In a vehicle's battery, twelve upright cells stand in a row. Something must stop the row from sliding sideways when the vehicle corners.

Requirements, measured from the tub floor's upper face and the row's centre line:

- It closes the end of a row between two steel cross members whose faces are 273 mm apart. Both are welded to the floor, with weld beads in the corners.
- A foam pad, 240 x 68 mm, lies between it and the last cell, whose side face reaches from 3 to 109 mm above the floor.
- A round steel post, 15.9 mm thick, stands on the centre line directly behind it.
- A hold-down beam crosses above, with its underside at 115.6 mm.
- The row weighs 52 kg; allow 1 g sideways, so 0.5 kN.
- Twelve are needed a year.

A plain plate is enough, because steel stands on three sides of it and behind its middle. I cut it by laser from S235, which welds to the members, the floor and the post.

It is 272 mm wide and 108 mm high, so it backs the cell's face almost to the top and stays 7.6 mm under the beam. The two lower corners are cut off by 6 mm to clear the weld beads already there.

The members are already welded down when the plate goes in. At the gap's full 273 mm it would have no play, and would jam if the gap came out a few tenths narrow. So it is 1 mm narrower; the welds bridge the half millimetre left on each side.

The thickness is 3.04 mm. The post halves the free span to about 136 mm. Under the pad the pressure is 506 N / (240 x 68) = 0.031 MPa. A strip across that span then bends at 0.031 x 136² / 8 / (3.04² / 6) = 47 MPa, far below yield. No bend or rib is needed.

CAD program (build123d, mm):

```python
"""End plate. Welded between two cross members, it takes the thrust of a row of cells through a pad on the last one's side face.

Drawn lying flat: x runs from the row's centre line, and y is the height above the floor.
"""

from build123d import *

SHEET = 3.04
END_PLATE_W = 272  # leaves half a millimetre of play at each cross member, which the welds bridge
END_PLATE_H = 108


def outline(points, r=0, mode=Mode.ADD):
    """A polygon in the sketch, with its corners rounded by r."""
    area = sum(a[0] * b[1] - a[1] * b[0] for a, b in zip(points, [*points[1:], points[0]]))
    with BuildSketch() as shape:
        Polygon(*(points if area > 0 else points[::-1]), align=None)
        if r:
            fillet(shape.vertices(), r)
    add(shape.sketch, mode=mode)


def mirrored_in_x(points):
    return [*points, *((-x, y) for x, y in reversed(points) if x)]


half = END_PLATE_W / 2
with BuildPart() as plate:
    with BuildSketch():
        outline(mirrored_in_x([(half - 6, 0), (half, 6), (half, END_PLATE_H)]))
    extrude(amount=SHEET)

result = plate.part
```
